One eye is needed for a small indoor robot (up to 50 °C): it holds a flashing lamp and is turned 60° to each side by a micro servo. Taking the face of the servo's collar as datum, the output spline is 4 mm across and 4 mm high, with an M2 thread 5.5 mm deep in its end, and flat walls stand 5.6 mm before and behind the axis up to 2.4 mm; above that there is room to 50 mm high and 25 mm from the axis. The lamp is 5 mm across and 8.6 mm long with a 5.8 mm flange, its wires leave to the rear, and a visitor may push it straight back with 10 N.

Bending at the foot is what could break this part. The lamp sits 23.75 mm above it, so 10 N gives 238 N mm, about 3 MPa in the 8 mm square neck. The part is filament-printed solid in ABS, lying on its back, so that the layers run along the neck and aren't pulled apart.

The 3.9 mm socket is tight on the spline. Above it a 2.1 mm bore, 16.5 mm deep from the foot, takes a glued M2 steel stud that screws into the servo's thread and shares the bending.

A plain square neck would sweep 5.66 mm and rub on the walls at 5.6 mm. A 1 mm chamfer behind and a 1.5 mm radius in front bring that down to 5.0 mm.

The lamp enters a 6.3 mm bore from behind, up to a shoulder, and glue behind it takes the push. Six flutes leave ribs in the 4.9 mm seat, which give instead of splitting the eyeball.

CAD program (build123d, mm):

```python
"""Eye stalk. Lies on its back: y runs up from the foot of the stalk, z the way it looks.
The foot stands 0.5 mm above the face of the servo's collar; the servo's axis is at x = 0, z = 4."""

from build123d import *

EDGE_BREAK = 0.4
PADDLE_W, PADDLE_H, PADDLE_R, EYE_T, EYE_EDGE = 35, 26.5, 5, 8, 1.5
STALK_W = 8
STALK_L = 10.5
STALK_ROOT_R = 0.5
STALK_CHAMFER = 1
EYEBALL_D, PUPIL_H = 12.4, STALK_L + PADDLE_H / 2
SOCKET_D, SOCKET_DEPTH = 3.9, 3.5  # tight on the servo's spline, which bottoms in it
STUD_BORE, STUD_BORE_DEPTH = 2.1, 16.5  # the stud is glued in
LED_BORE, LED_SEAT, LED_SHOULDER = 6.3, 4.9, 11.5  # for a 5 mm (T-1 3/4) lamp, pushed in from behind
FLUTES, FLUTE_D, FLUTE_DEPTH = 6, 1.6, 0.3  # leave ribs in the lamp's seat, which give instead of splitting the eyeball
LED_FLANGE_D = 5.8
LOW_EDGE = (Align.CENTER, Align.MIN)

with BuildPart() as eye:
    with BuildSketch() as outline:
        with Locations((0, PUPIL_H)):
            RectangleRounded(PADDLE_W, PADDLE_H, PADDLE_R)
        Rectangle(STALK_W, STALK_L, align=LOW_EDGE)
        fillet([v for v in outline.vertices() if abs(v.Y - STALK_L) < 0.01 and abs(v.X) < STALK_W], STALK_ROOT_R)
    extrude(amount=EYE_T)
    fillet(eye.faces().sort_by(Axis.Z)[-1].edges().sort_by(Axis.Y)[1:], EYE_EDGE)
    chamfer(eye.faces().sort_by(Axis.Z)[0].edges().sort_by(Axis.Y)[1:], STALK_CHAMFER)  # lets the stalk turn in its slot
    with Locations((0, PUPIL_H, EYE_T)):
        Sphere(EYEBALL_D / 2)
    with BuildSketch(Plane.YZ):  # lamp bore: lead-in, room for the flange, shoulder, seat
        with Locations((PUPIL_H, 0)):
            Polygon((0, 0), (LED_BORE / 2 + EDGE_BREAK, 0), (LED_BORE / 2, EDGE_BREAK), (LED_BORE / 2, LED_SHOULDER - (LED_BORE - LED_FLANGE_D) / 2),
                    (LED_SEAT / 2, LED_SHOULDER + (LED_FLANGE_D - LED_SEAT) / 2), (LED_SEAT / 2, EYE_T + EYEBALL_D), (0, EYE_T + EYEBALL_D), align=None)
    revolve(axis=Axis((0, PUPIL_H, 0), (0, 0, 1)), mode=Mode.SUBTRACT)
    with BuildSketch(Plane.XY.offset(EYE_T)):
        with Locations((0, PUPIL_H)):
            with PolarLocations(LED_SEAT / 2 + FLUTE_DEPTH - FLUTE_D / 2, FLUTES):
                Circle(FLUTE_D / 2)
    extrude(amount=EYEBALL_D, mode=Mode.SUBTRACT)
    with Locations(Location((0, 0, EYE_T / 2), (90, 0, 0))):  # spline socket, and the stud's bore above it
        CounterSinkHole(SOCKET_D / 2, SOCKET_D / 2 + EDGE_BREAK, SOCKET_DEPTH, 90)
        Hole(STUD_BORE / 2, STUD_BORE_DEPTH)

result = eye.part
```
